- Spreads the load of a boat's GNSS antenna mount under a 3 mm plastic deck.
- Datum: the mount's axis.
- An M20 threaded stem comes down through the deck here, with a nut 30 mm across flats and 10 mm high below.
- An antenna lead passes 33 mm to starboard, in a rubber grommet whose lip under the deck is 14.5 mm across.
- The deck's underside is flat from 25 mm ahead of the axis. Fittings begin 75 mm aft of it.
- Someone may lift the 27 kg boat by the antenna: 265 N upward.
- Damp air inside a freshwater hull. 60 a year.

Under the nut alone, a lift would load a small patch of plastic. A flat plate spreads it, and laser-cut 5052 needs no tooling and stands damp air.

The plate is 110 × 72 mm and 4 mm thick. Its edge is about 343 mm long, against roughly 100 mm around the nut, so the deck is loaded over a much longer line.

The stem hole is not central. It lies 17 mm ahead of the middle, so the plate reaches only 19 mm forward and stays on the flat part of the deck, while 53 mm runs aft.

The stem hole is 20.5 mm. The lead's hole is 18.5 mm, which leaves 2 mm around the grommet's lip and lets the grommet seal on the deck alone. Corners are rounded by 12 mm.

The model, in CadQuery:

```python
"""Dome plate. Origin in the middle of its underside, x to port, y aft, z up; the mount's axis stands at y = -17.

dome_y and dome_plate_y are the places of the mount's axis and the plate's middle along the boat.
"""

import cadquery as cq

dome_y = -35
coax_x = -33
coax_hole_d = 12.5
plate_t = 4
dome_plate_size = (110, 72)
dome_plate_y = -18
size = dome_plate_size
radius = 12
t = plate_t
holes = [(0, dome_y - dome_plate_y, 20.5), (coax_x, dome_y - dome_plate_y, coax_hole_d + 6)]

flat = cq.Workplane("XY").rect(*size).extrude(t).edges("|Z").fillet(radius)
for x, y, d in holes:
    flat = flat.cut(cq.Workplane("XY").center(x, y).circle(d / 2).extrude(t))

result = flat
```
